This bar carries the slide that steps a wire bonder's table back between bonds; 200 a year are needed. From the middle between two posts with M5 threads at y ±34, and up from their tops, it seats two guide rails, 9 mm wide and 44 mm long along x, at y ±70 and height 16, with M4 threads in their undersides at x ±10 and carriages that pass 2 mm above the seats; a lead screw runs along x at height 16, with a nut 16 mm wide that reaches 7 mm below its axis, and a 4 mm stop pin stands at x 0, y 48 and a light barrier's M3 screw at x -9, y -49.5. Up to 60 N may rest over one rail, the whole bar moves 7 mm in any direction within a 146 mm hole in the deck, whose rim is 6 mm high, and the motor's wall stands at x -28.

Rails 140 mm apart must be carried above a deck whose hole is only 146 mm wide. So the bar has two levels. A lower block, 90 × 44 mm, stands on the posts inside the hole, and 7 mm wings reach out over the rim with 3 mm to spare. It is milled from 6061 in two set-ups and anodised.

With 60 N over one rail, the wing's root is stressed by 60 × 25 / (44 × 7² / 6) = 4 MPa.

Both rails must run parallel or the slide binds. The left one banks on a milled edge, 1.5 mm high so that the carriage clears it by 0.5 mm. The right one floats in 4.5 mm holes until the slide has lined it up. Their screws come from below, with heads sunk in 4.2 mm counterbores, clear of the rim.

A channel 20 mm wide leaves the lead nut 2 mm at each side and below. The stop pin's hole is reamed 0.02 mm under size for a press fit.

CAD program (OpenSCAD, mm):

```openscad
// Stage bar. The left rail banks on a milled edge. The right one floats on its
// screws, and is tightened last, as the saddle has lined it up.

$fn = 96;
eps = 0.01;

SIDES = [-1, 1];
CLEAR_4 = 4.5;  // ISO 273, medium
CLEAR_5 = 5.5;
PRESS = 0.02;  // seats of dowels are reamed so much under size
RAIL = [44, 9, 6.5];
RAIL_HOLES = [[-10, 0], [10, 0]];
BAR = [44, 192];
BAR_Z = [78, 87, 94];
BAR_BOLT_Y = 34;
STAGE_RAIL_Y = 70;
RAIL_EDGE = [4, 1.5];
RAIL_SCREW_SEAT = [8, 4.2];
STEP_STOP_Y = 48;
HOME_Y = -49.5;
HOME_SCREW_X = -9;

STAGE_RAIL_HOLES = [for (side = SIDES, p = RAIL_HOLES) p + [0, side * STAGE_RAIL_Y]];
BAR_BOLTS = [for (side = SIDES) [0, side * BAR_BOLT_Y]];

wing = BAR_Z[1] - BAR_Z[0];
top = BAR_Z[2] - BAR_Z[0];
edge = RAIL[1] / 2 - STAGE_RAIL_Y;
seat = RAIL_SCREW_SEAT[0];
deep = RAIL_SCREW_SEAT[1];

// A block centred on x = 0, from ys[0] to ys[1] and zs[0] to zs[1].
module block(width, ys, zs, r = 0) {
    translate([0, (ys[0] + ys[1]) / 2, zs[0]])
        linear_extrude(zs[1] - zs[0])
            offset(r) offset(delta = -r)
                square([width, ys[1] - ys[0]], center = true);
}

module holes(d, zs, places) {
    for (p = places)
        translate([p[0], p[1], zs[0]])
            cylinder(d = d, h = zs[1] - zs[0]);
}

difference() {
    union() {
        block(BAR[0], [-BAR[1] / 2, BAR[1] / 2], [wing, top], 3);
        block(BAR[0], [-45, 45], [0, top]);
        block(BAR[0], [edge, edge + RAIL_EDGE[0]], [wing, top + RAIL_EDGE[1]]);
    }
    block(BAR[0] + 2 * eps, [-10, 10], [7, top + eps]);
    holes(CLEAR_5, [-eps, top + eps], BAR_BOLTS);
    holes(10, [10, top + eps], BAR_BOLTS);
    holes(CLEAR_4, [wing - eps, top + eps], STAGE_RAIL_HOLES);
    holes(seat, [wing - eps, wing + deep], STAGE_RAIL_HOLES);
    holes(4 - PRESS, [wing - eps, top + eps], [[0, STEP_STOP_Y]]);
    holes(3, [wing - eps, top + eps], [[HOME_SCREW_X, HOME_Y]]);
}
```
